- Cushions the outside of the thigh against a rigid plastic cuff.
- Heights are above the knee axis; angles are about the thigh's axis, from the middle of the cuff.
- The cuff's inside has a 70 mm radius, runs from height 70 to 130, and reaches about 53 deg to each side, with its ends rounded.
- In the middle, at height 104, a screw with a 7 mm head must stay within reach of its key.
- At 44 deg to the front, at height 102, a 5 mm hole with a metal insert opens towards the leg. The wearer must not feel it.
- The straps may press the cuff onto the leg with about 220 N.
- Worn over clothing, indoors; five a year.

The pad has to cover the insert but stay inside the cuff's ends. An arc of 46 deg to each side does both: it just covers the 5 mm hole and stops about 7 mm short of the rounded ends.

It is 50 mm high, from 77 to 127, so foam doesn't hang over the cuff's upper or lower edge. The developed length is 68 x 1.61 = 109 mm. Straight across, its face on the leg is 2 x 66 x sin 46 deg = 95 mm wide. Over 95 x 50 mm, 220 N is a mean pressure of about 46 kPa.

The foam is 4 mm thick and lies between radii 66 and 70. An 8 mm hole at height 104 passes the screw's head and its key, so the pad can stay glued in while the screw is tightened.

I cut it flat from sheet and let it take its curve when it is glued to the cuff. It needs no mould.

CAD program (FreeCAD, mm):

```python
"""Thigh pad. z = 0 lies 102 above the knee axis, and the thigh's axis stands at x = 0, y = 100."""

import math
import FreeCAD as App
import Part
from FreeCAD import Vector

THIGH_R, THIGH_Y = 70, 100
STRAP_Z = 102
PAD_T, PAD_H, PAD_ANGLE, PAD_HOLE = 4, 50, 92, 8
TONGUE_SCREWS_Z = (62, 104)
Y = Vector(0, 1, 0)


def polar(radius, angle, centre=Vector(0, 0, 0)):
    a = math.radians(angle)
    return centre + Vector(radius * math.cos(a), radius * math.sin(a), 0)


PAD_R, PAD_HOLE_Z = THIGH_R - PAD_T / 2, TONGUE_SCREWS_Z[1] - STRAP_Z

centre = Vector(0, THIGH_Y, -PAD_H / 2)
start, end = -90 - PAD_ANGLE / 2, -90 + PAD_ANGLE / 2
inner, outer = PAD_R - PAD_T / 2, PAD_R + PAD_T / 2

outline = Part.Wire([
    Part.Arc(polar(outer, start, centre), polar(outer, -90, centre), polar(outer, end, centre)).toShape(),
    Part.LineSegment(polar(outer, end, centre), polar(inner, end, centre)).toShape(),
    Part.Arc(polar(inner, end, centre), polar(inner, -90, centre), polar(inner, start, centre)).toShape(),
    Part.LineSegment(polar(inner, start, centre), polar(outer, start, centre)).toShape(),
])
pad = Part.Face(outline).extrude(Vector(0, 0, PAD_H))

# passes the screw's head and its key
hole = Part.makeCylinder(PAD_HOLE / 2, 2 * PAD_T, Vector(0, THIGH_Y - PAD_R - PAD_T, PAD_HOLE_Z), Y)

result = pad.cut(hole)
Part.show(result)
```
